This nut turns the rotation of a hand-cranked steel screw, Tr 16 x 4, into the 60 mm stroke that swings a breaker's racking fork. From the screw's axis, the fork's two 5 mm arms have their inner faces 21 mm to each side and fixed guide plates lie at 27 to 32 mm; both are slotted for trunnions, which are shoulder screws 12 mm in diameter and 12 mm long with 11 mm of M10 thread. The nut passes over a 20 mm shaft whose axis is 30 mm below the screw's, it must hold an axial thrust of about 2.2 kN in a fault (an estimated 1.8 kN on the breaker × 73.3/60 of leverage), it works indoors with little lubrication, and 1000 are made a year.

A steel screw sliding under load with little grease calls for a nut that won't seize on it, so this one is tin bronze, CuSn12. A plain length of 25 mm round bar is faced, then tapped along its axis for the trunnions and across for the screw.

The length adds up from what it holds: 16 mm of racking thread, 11 mm of trunnion thread at each end, and 1.7 mm between them on both sides, 41.4 mm in all. It runs in the 42 mm fork with 0.3 mm each side, and the trunnion shoulders reach just through the guides. These take the fork's sideways force, so the screw is only pulled or pushed.

The 25 mm diameter leaves 4.5 mm of wall beside the racking thread and clears the shaft below by 7.5 mm. It gives about five working turns of 88 mm² each: 2200/(5 × 88) = 5 MPa on the flanks.

CAD program (CadQuery, mm):

```python
"""Racking nut. A barrel along z, tapped for a trunnion screw at each end, with the racking thread across it."""

import cadquery as cq

RACK_D = 16
RACK_NUT_D = 25
RACK_NUT_L = 41.4

barrel = (
    cq.Workplane("XY")
    .circle(RACK_NUT_D / 2)
    .circle(5)
    .extrude(RACK_NUT_L / 2, both=True)
)
thread = cq.Workplane("XZ").circle(RACK_D / 2).extrude(RACK_NUT_D, both=True)

result = barrel.cut(thread)
```
